Under the spindle of a wafer prealigner hangs a linear actuator that pushes up with at most 20 N. The part wanted holds it from the lifting plate above; depths are from that plate's underside, x and y are from the spindle's axis. Two M3 screws come down through the plate at x = 52, y = -6 and 1. The actuator's flange bolts up at depth 47, with an 11 mm boss on the axis and M3 screws at x = ±17.5. In between turns a belt pulley of 35 mm radius, belt included; its rim ends at depth 9 and the spindle at depth 22. An encoder head sits at depth 22, from x = 27 outward, and a magnet sensor faces the axis from x = 27 at depth 31.5. A block 16 mm wide slides above the actuator, guided by a 3 mm pin at x = -10. A cable tie mount goes on the bracket's side at y = -10, with an M3 screw at x = 30, depth 38. 300 a year, for a clean room.

The load path has to go round the pulley, so the part is a stepped hook: a leg at x = 49 to 55, a shelf inward at depth 22, a wall down at x = 27 to 33, and a foot under the spindle. The leg passes the belt with 14 mm to spare.

The whole profile lies in one plane and is 20 mm wide, so it is milled from 6061-T6 plate in one outline, with 3 to 3.5 mm radii in the corners. The shelf seats the encoder head and the wall carries the magnet sensor, which saves two brackets.

Leg, shelf and wall are 6 mm thick, the foot 4 mm. At 20 N the leg bends under 20 x 52 = 1040 N mm; its section modulus is 20 x 6² / 6 = 120 mm³, so the stress is 9 MPa. Where the thinner foot meets the wall it is 20 x 27 / (20 x 4² / 6) = 10 MPa. The guide pin's hole is reamed 0.01 mm under size to hold it.

The model, in build123d:

```python
"""Grip bracket. Reaches from the lifting plate round the pulley and holds the actuator under the spindle.

x = y = 0 on the spindle's axis; z = 0 on the foot's underside, at depth 47, and z points up.
Names that end in _Z, and the z in GRIP_TIE (x, z), are heights over the machine's floor; the plate's underside is at CARRIAGE_Z.
"""

from build123d import *

JAW_TRAVEL = 3
CARRIAGE_Z = 77
READ_HEAD_SCREWS = [(12.5, -5), (12.5, 5)]
GRIP_LEG_X, GRIP_STEP_X, GRIP_WALL, GRIP_W, GRIP_FOOT_Z, GRIP_FOOT_T = 49, 27, 6, 20, 30, 4
GRIP_TOE_X, GRIP_STEP_Z = -22, 55
GRIP_BRACKET_SCREWS = [(GRIP_LEG_X + GRIP_WALL / 2, y) for y in (-6, 1)]
ACTUATOR_SCREWS, ACTUATOR_HOLE = [(-17.5, 0), (17.5, 0)], 11.1
THRUST_Z = 42.5
GRIP_MAGNET = (3, 3)
GUIDE_PIN = (3, 20)
GUIDE_PIN_X = -10
GRIP_TIE = (30, 39)
TIE_THREAD = (3, 6.5)
PIN_PRESS = 0.01  # the guide pin's hole is reamed so much under size
HALL_SCREWS = [(-5.5, 0), (5.5, 0)]
SENSOR_SCREWS = [(-4, 6), (4, 6)]
PITCH = {1.6: 0.35, 2: 0.4, 2.5: 0.45, 3: 0.5, 4: 0.7, 6: 1}
HEAD_THREAD = (3, 7.5)
UP, DOWN, RIGHT, LEFT, BACK, FRONT = (0, 0, 1), (0, 0, -1), (1, 0, 0), (-1, 0, 0), (0, 1, 0), (0, -1, 0)
STANDING = (Align.CENTER, Align.CENTER, Align.MIN)
CUT = Mode.SUBTRACT


def about(points, origin):
    return [(a - origin[0], b - origin[1], *rest) for a, b, *rest in points]


def at_z(points, z):
    return [(x, y, z) for x, y in points]


def at_y(points, y):
    return [(x, y, z) for x, z in points]


def facing(points, way):
    """Places whose z points along way."""
    return [Plane(p, z_dir=way).location for p in points]


def outline(plane, corners):
    """A closed sketch through corners (a, b) or (a, b, radius)."""
    with BuildSketch(plane) as sketch:
        Polygon(*[c[:2] for c in corners], align=None)
        for a, b, *radius in corners:
            if radius:
                fillet(sketch.vertices().sort_by_distance((a, b, 0))[0], radius[0])
    return sketch.sketch


def slab(plane, corners, start, end, mode=Mode.ADD):
    extrude(outline(plane.offset(start), corners), end - start, dir=plane.z_dir, mode=mode)


def disc(d, start, end, at=(0, 0), mode=Mode.ADD):
    with Locations((*at, start)):
        Cylinder(d / 2, end - start, align=STANDING, mode=mode)


def drill(points, way, d, depth):
    with Locations(*facing(points, way)):
        Cylinder(d / 2, depth, align=STANDING, mode=CUT)


def tap(points, way, m, depth):
    """A blind thread; the tap drill runs two pitches further."""
    drill(points, way, m, depth)
    drill(points, way, m - PITCH[m], depth + 2 * PITCH[m])


def sensor_holes(place, z=0, pattern=SENSOR_SCREWS):
    """Where a sensor at that place is screwed on."""
    return [tuple((place * Pos(x, y, z)).position) for x, y in pattern]


READ_HEAD = Pos(GRIP_STEP_X, 0, GRIP_STEP_Z)
GRIP_SENSOR = Plane((GRIP_STEP_X, 0, THRUST_Z + (GRIP_MAGNET[1] + JAW_TRAVEL) / 2), x_dir=FRONT, z_dir=LEFT).location

own, high, leg, step = Pos(0, 0, -GRIP_FOOT_Z), CARRIAGE_Z - GRIP_FOOT_Z, GRIP_LEG_X, GRIP_STEP_X
over, under = GRIP_STEP_Z - GRIP_FOOT_Z, GRIP_STEP_Z - GRIP_FOOT_Z - GRIP_WALL
side = [(GRIP_TOE_X, 0), (step + GRIP_WALL, 0, 3), (step + GRIP_WALL, under, 3.5), (leg + GRIP_WALL, under, 3), (leg + GRIP_WALL, high), (leg, high),
        (leg, over, 3.5), (step, over), (step, GRIP_FOOT_T, 3.5), (GRIP_TOE_X, GRIP_FOOT_T)]
with BuildPart() as bracket:
    slab(Plane.XZ, side, -GRIP_W / 2, GRIP_W / 2)
    disc(ACTUATOR_HOLE, 0, GRIP_FOOT_T, mode=CUT)
    drill(at_z(ACTUATOR_SCREWS, 0), UP, 3, GRIP_FOOT_T)
    tap(at_z(GRIP_BRACKET_SCREWS, high), DOWN, *HEAD_THREAD)
    tap(at_y(about([GRIP_TIE], (0, GRIP_FOOT_Z)), -GRIP_W / 2), BACK, *TIE_THREAD)
    drill([(GUIDE_PIN_X, 0, 0)], UP, GUIDE_PIN[0] - PIN_PRESS, GRIP_FOOT_T)
    drill(sensor_holes(own * GRIP_SENSOR, 0, HALL_SCREWS), RIGHT, 2, GRIP_WALL + 1)
    drill(sensor_holes(own * READ_HEAD, 0, READ_HEAD_SCREWS), DOWN, 2, GRIP_WALL)

result = bracket.part
```
